This panel closes the right side of a robot's control box between the front and rear panels, whose flanges leave 381 mm, and lets out half the air that two 70 m³/h fans blow in at the back; the left panel has the same vents for the other half. With the middle of its length and the deck as datum, it takes a 16 mm push button 24.5 mm toward the front at height 136 and a flush M4 earth stud at height 168; the deck offers M4 threads at 0 and ±160 mm, 22 mm in from the outside, and the lid, at height 190, is screwed down with M3 at ±130 mm, 11 mm in. The workshop is dry, and 200 are needed a year.

Air that enters at the back should pass every unit before it leaves, so the vents go at the front end of the panel: two rows of twelve upright slots, 4 mm wide and 44 mm long, centred 101.5 mm forward of the middle. They open about 4,100 mm² and still keep fingers out. They start 12 mm clear of the button's hole.

The panel is 1.5 mm steel, laser-cut, folded to a channel and powder-coated. The lower flange is 28 mm deep, with three holes for screws into the deck, driven from above with the lid off. The upper flange is 18 mm deep and holds two pressed-in M3 nuts for the lid.

The ends have no folds, since the neighbours' flanges close the corners. At 380.4 mm long it leaves 0.3 mm at each end, so it can be taken off alone.

CAD program (build123d, mm):

```python
"""Side panel, drawn lying with its outside on z = 0: x runs forward from the middle of its length, and y up from the deck."""

import math
from collections import namedtuple
from build123d import *

FRONT = -72
BACK = 345
TOP_Z = 492
TOP_T = 17
DECK_Z = TOP_Z + TOP_T
BOX_T = 1.5
BOX_H = 190
BOX_RETURN = 18
BOX_FOOT = 28
BOX_SEAM = 0.3
BOX_NUT, BOX_SCREW = 11, 22                         # from the outside face
SIDE_L = BACK - FRONT - 2 * (BOX_RETURN + BOX_SEAM)
BOX_MID = (FRONT + BACK) / 2
SIDE_NUTS = (-130, 130)
SIDE_SCREWS = (-160, 0, 160)
VENT, VENT_PITCH, VENTS, VENT_ROWS, VENTS_Y = (4, 40), 10, 12, (60, 120), 35
BUTTON_THREAD = 16
RELEASE_AT = (112, 645)                             # the brakes' release button, in the robot's own y (rearward) and z (up)
STUDS_Z = 677
CLEAR = {2.5: 2.9, 3: 3.4, 4: 4.5, 5: 5.5, 6: 6.6, 8: 9}
CLINCH = {3: (4.2, 6.3, 1.5), 4: (5.4, 7.9, 2)}     # self-clinching nuts: hole, body, height
Y = Vector(0, 1, 0)
Z = Vector(0, 0, 1)
ADD, CUT = Mode.ADD, Mode.SUBTRACT
STANDING = (Align.CENTER, Align.CENTER, Align.MIN)


def polar(r, angle):
    return r * math.cos(math.radians(angle)), r * math.sin(math.radians(angle))


def level(points, z, origin=(0, 0)):
    return [(origin[0] + x, origin[1] + y, z) for x, y in points]


def block(x0, x1, y0, y1, z0, z1, mode=ADD):
    with Locations(((x0 + x1) / 2, (y0 + y1) / 2, (z0 + z1) / 2)):
        Box(abs(x1 - x0), abs(y1 - y0), abs(z1 - z0), mode=mode)


def boss(d, z0, z1, at=((0, 0),), mode=ADD):
    with Locations(*level(at, min(z0, z1))):
        Cylinder(d / 2, abs(z1 - z0), align=STANDING, mode=mode)


def slots(length, w, z0, z1, at, angle=0):
    with BuildSketch(Plane.XY.offset(z0)) as outline:
        with Locations(*at):
            SlotCenterToCenter(length, w, rotation=angle)
    extrude(outline.sketch, z1 - z0, mode=CUT)


Flange = namedtuple("Flange", "root out width leg angle holes", defaults=(90, ()))


def leg_of(f):
    return f.leg if isinstance(f.leg, list) else [(-f.width / 2, 0), (f.width / 2, 0), (f.width / 2, f.leg), (-f.width / 2, f.leg)]


def fold(flanges, t):
    for f in flanges:
        across = f.out.cross(Z)
        root = Plane((*f.root, 0), x_dir=across, z_dir=Z)
        line = Axis((*f.root, 2 * t), across)
        with BuildSketch(Plane((*f.root, t / 2), x_dir=across, z_dir=f.out)) as section:
            Rectangle(f.width, t)
        revolve(section.sketch, line, f.angle)
        with BuildSketch(root) as leg:
            Polygon(*leg_of(f), align=None)
            for u, v, d in f.holes:
                with Locations((u, v)):
                    Circle(d / 2, mode=CUT)
        c, s = polar(1, f.angle)
        extrude(leg.sketch.rotate(line, f.angle), t, dir=Z * c - f.out * s)


BOX_BEND = 2 * BOX_T


def rim_of(width, nuts):
    return Flange((0, BOX_H - BOX_BEND), Y, width, BOX_RETURN - BOX_BEND, 90, [(x, BOX_NUT - BOX_BEND, CLINCH[3][0]) for x in nuts])


def foot_of(x, width, screws, hole=CLEAR[4], reach=BOX_FOOT):
    return Flange((x, BOX_BEND), -Y, width, reach - BOX_BEND, 90, [(u, BOX_SCREW - BOX_BEND, hole) for u in screws])


SIDE_FOLDS = [rim_of(SIDE_L, SIDE_NUTS), foot_of(0, SIDE_L, SIDE_SCREWS)]


def side_wall():
    """Its vents lie at the front, so the air must pass every unit."""
    block(-SIDE_L / 2, SIDE_L / 2, BOX_BEND, BOX_H - BOX_BEND, 0, BOX_T)
    slots(VENT[1], VENT[0], 0, BOX_T, [(BOX_MID - VENTS_Y + (k - (VENTS - 1) / 2) * VENT_PITCH, y) for y in VENT_ROWS for k in range(VENTS)], 90)
    boss(4, 0, BOX_T, [(0, STUDS_Z - DECK_Z)], CUT)
    fold(SIDE_FOLDS, BOX_T)


with BuildPart() as panel:
    side_wall()
    boss(BUTTON_THREAD + 0.3, 0, BOX_T, [(BOX_MID - RELEASE_AT[0], RELEASE_AT[1] - DECK_Z)], CUT)

result = panel.part
```
